This is the front half of the cover on a gas instrument, standing on a block 76 x 28.5 mm and showing the flow's direction, towards -x; 3,000 are made a year. From the centre of the block's top, y to the rear, its rear edge lies at y -3.25, and the other half starts 1 mm behind with a rebate 2 deep and 1.25 wide inside its edge, and a tab that closes the card slot. Inside are a 22 mm coil can at x -23, pillars 84.55 high and a board at y -8 to -6.4 with screw heads to y -10.1, whose 27.5 mm wide tongue at x 10.8 passes through the top to 95.5; a plug sits at 95.2 on two M2.5 threads at x -10.8 and 32.4, y -7.2, each pulled with up to 50 N.

Posts, slot and flow marks in one piece justify a mould at this volume. PC-ABS is tough, insulates the card edge and can be cemented to the other half.

Walls are 2.4 mm thick, and the top at 87 clears the pillars. The shell draws forwards with 0.6° of draft. One slide, moving up, forms the 0.7 mm pad on top, the two posts and their holes.

Each post is 6.2 mm in diameter and 7.5 high, with a 3.5 mm hole, 7 deep, for a heat-set brass insert. About 1.3 mm of wall remains at its tip, and 50 N pulls on it with under 3 MPa.

The card slot is open to the rear, where the tab closes it. Its underside flares at 45°, so the cover finds the board as it is lowered. A lip 1.1 mm thick reaches 3 mm back, across the gap and into the rebate, for the cement. Grooves and chevrons 0.35 mm deep show the flow.

The model, in CadQuery:

```python
"""Front shell."""

import math

import cadquery as cq

EDGE = 0.3
BLOCK_L = 76
BLOCK_W = 28.5
CARD_X = 10.8
COVER_H, SHOULDER_R, BEVEL_W, BEVEL_DEPTH = 87, 8, 6.5, 2
BAND_H = 15
SEAM_Y, SEAM_GAP = -3.25, 1
WALL = 2.4
DRAFT = 0.6
LIP_T = 1.1
LAP = 2
CORNER_R = 0.6
GROOVES, GROOVE_W, GROOVE_DEPTH = (7, 13), 0.7, 0.35
CHEVRONS, CHEVRON_L = (-6.5, 23.5), 2.5
PAD_X, PAD_H = -15, 0.7
POST_SPAN, POST_D, POST_H = 43.2, 6.2, 7.5
INSERT_D = 3.5
INSERT_DEPTH = 7
TAB_X = (-11.7, 30)  # root of the rear shell's tab, which closes the card slot
BOARD_Y = -7.2
BOARD_T = 1.6
TONGUE_W = 27.5
SLOT_PLAY = 0.25
SLOT_LEAD = 1.2
POSTS = [(CARD_X + side * POST_SPAN / 2, BOARD_Y) for side in (-1, 1)]
REACH = 0.3  # how far the bevel runs on past the front face before it is cut off


def upright(y):
    """The plane at y that shows x and z; its normal points to the front."""
    return cq.Workplane("XZ", origin=(0, y, 0))


def cover_outline(inset, foot):
    """The cover from the front: a round shoulder over the valve, a bevel over the inlet."""
    x, top, radius = BLOCK_L / 2 - inset, COVER_H - inset, SHOULDER_R - inset
    return (
        upright(SEAM_Y)
        .moveTo(-x, foot)
        .lineTo(x, foot)
        .lineTo(x, COVER_H - BEVEL_W)
        .lineTo(x - BEVEL_DEPTH * (1 - inset / BEVEL_W), top)
        .lineTo(-x + radius, top)
        .tangentArcPoint((-x, top - radius), relative=False)
        .close()
    )


def front_depth(inset):
    """From the seam to the front face."""
    return BLOCK_W / 2 + SEAM_Y - inset


def front_block(inset, foot, extra=0):
    """The drafted front shell without its bevel."""
    return cover_outline(inset, foot).extrude(front_depth(inset) + extra, taper=DRAFT)


def bevel_room(inset):
    """The room behind the bevel, which runs up the left side, round the shoulder and along the top."""
    depth, width = front_depth(inset), BEVEL_W - inset
    side = width * BEVEL_DEPTH / BEVEL_W
    draft = math.radians(DRAFT)
    slope = (width + side * math.sin(draft)) / (side * math.cos(draft))
    r_front = SHOULDER_R - BEVEL_W - depth * math.tan(draft) - slope * REACH
    r_seam = r_front + slope * (depth + REACH)
    end = SEAM_Y - depth - REACH
    centre = (SHOULDER_R - BLOCK_L / 2, 0, COVER_H - SHOULDER_R)

    left = (
        cq.Workplane("XY", origin=centre)
        .polyline([(2 * BLOCK_L, SEAM_Y), (-r_seam, SEAM_Y), (-r_front, end), (2 * BLOCK_L, end)])
        .close()
        .extrude(-2 * COVER_H)
    )
    shoulder = (
        cq.Workplane("XY", origin=centre)
        .polyline([(0, SEAM_Y), (-r_seam, SEAM_Y), (-r_front, end), (0, end)])
        .close()
        .revolve(90, (0, 0, 0), (0, 1, 0))
    )
    over = (
        cq.Workplane("YZ", origin=centre)
        .polyline([(SEAM_Y, 0), (SEAM_Y, r_seam), (end, r_front), (end, 0)])
        .close()
        .extrude(2 * BLOCK_L)
    )
    return left.union(shoulder).union(over)


def round_floor(form):
    """Rounds a hollow where its floor meets the walls."""

    def at_wall(edge):
        c = edge.Center()
        return (
            SEAM_Y - c.y > 2 * WALL
            and c.z > 0
            and (abs(c.x) > BLOCK_L / 2 - 2 * WALL or c.z > COVER_H - 2 * WALL)
        )

    return form.edges().filter(at_wall).fillet(CORNER_R)


def front_form(inset=0, foot=0):
    """The front shell as a solid, shrunk by inset."""
    x = BLOCK_L / 2 - inset
    bevelled = front_block(inset, foot, 2 * REACH).intersect(bevel_room(inset))
    face = (
        upright(SEAM_Y)
        .polyline([(-BLOCK_L, -BLOCK_L), (x, -BLOCK_L), (x, 2 * COVER_H), (-BLOCK_L, 2 * COVER_H)])
        .close()
        .extrude(front_depth(inset), taper=DRAFT)
    )
    if inset == WALL:
        bevelled = round_floor(bevelled)
        face = face.faces("<Y").edges(">X").fillet(CORNER_R)
    band = (
        cq.Workplane("XY", origin=(0, 0, BAND_H - inset))
        .rect(2 * BLOCK_L, 4 * BLOCK_W)
        .extrude(-BLOCK_L)
    )
    # the bevel ends above the band
    return bevelled.intersect(face).cut(band).union(front_block(inset, foot).intersect(band))


def flow_band(face_y):
    """What two grooves round a shell and the chevrons between them take away."""
    low, high = GROOVES
    band = (
        cq.Workplane(cq.Plane(origin=(0, face_y, 0), xDir=(1, 0, 0), normal=(0, 1, 0)))
        .pushPoints([(0, -z) for z in GROOVES])
        .rect(BLOCK_L + 2, GROOVE_W)
        .extrude(abs(face_y - SEAM_Y), taper=DRAFT)
    )
    stroke = [(CHEVRON_L, low), (0, (low + high) / 2), (CHEVRON_L, high)]
    for x in CHEVRONS:
        points = [(x + dx + 0.4, z) for dx, z in stroke] + [(x + dx - 0.4, z) for dx, z in stroke[::-1]]
        band = band.union(upright(face_y).polyline(points).close().extrude(GROOVE_DEPTH, both=True))
    return band.cut(front_block(GROOVE_DEPTH, 0))


def tab_outline(play=0):
    """The rear shell's tab from above, from behind the lap to the back of the board."""
    (left, right), half = TAB_X, TONGUE_W / 2 + SLOT_PLAY + play
    root, tip = SEAM_Y + SEAM_GAP, BOARD_Y + BOARD_T / 2 + SLOT_PLAY
    return [
        (left - play, root + LAP),
        (left - play, root),
        (CARD_X - half, tip),
        (CARD_X + half, tip),
        (right + play, root),
        (right + play, root + LAP),
    ]


def slot_lead_in():
    """The funnel under the card slot, by which the cover finds the board."""
    half, height = BOARD_T / 2 + SLOT_PLAY + SLOT_LEAD + EDGE, SLOT_LEAD + EDGE
    return (
        cq.Workplane("YZ", origin=(CARD_X, BOARD_Y, COVER_H - WALL - EDGE))
        .polyline([(-half, 0), (half, 0), (half - height, height), (height - half, height)])
        .close()
        .extrude(TONGUE_W / 2 + 2 * SLOT_PLAY, both=True)
    )


def card_notch():
    """The room in the front shell's top for the card edge and the tab."""
    plane = cq.Workplane("XY", origin=(0, 0, COVER_H + PAD_H))
    tab = plane.polyline(tab_outline(SLOT_PLAY)).close().extrude(-2 * WALL)
    slot = (
        cq.Workplane("XY", origin=(CARD_X, BOARD_Y, COVER_H + PAD_H))
        .rect(TONGUE_W + 4 * SLOT_PLAY, BOARD_T + 2 * SLOT_PLAY)
        .extrude(-2 * WALL)
    )
    return tab.union(slot).union(slot_lead_in())


top = COVER_H + PAD_H

# pad under the plug
pad = cq.Workplane("XY", origin=(PAD_X, SEAM_Y, top - 2 * PAD_H)).box(
    BLOCK_L / 2 - BEVEL_DEPTH - PAD_X,
    BLOCK_W / 2 - BEVEL_DEPTH + SEAM_Y,
    2 * PAD_H,
    centered=False,
).translate((0, -(BLOCK_W / 2 - BEVEL_DEPTH + SEAM_Y), 0))

# lip
lip = (
    cover_outline(WALL - LIP_T, 0)
    .extrude(-SEAM_GAP - LAP)
    .cut(cover_outline(WALL, -WALL).extrude(-SEAM_GAP - LAP))
)

posts = (
    cq.Workplane("XY", origin=(0, 0, top))
    .pushPoints(POSTS)
    .circle(POST_D / 2)
    .extrude(POST_H, taper=DRAFT)
)
inserts = (
    cq.Workplane("XY", origin=(0, 0, top + POST_H))
    .pushPoints(POSTS)
    .circle(INSERT_D / 2)
    .extrude(-INSERT_DEPTH)
)

result = (
    front_form()
    .union(pad)
    .cut(front_form(WALL, -WALL))
    .union(lip)
    .cut(card_notch())
    .union(posts)
    .cut(inserts)
    .cut(flow_band(-BLOCK_W / 2))
)
```
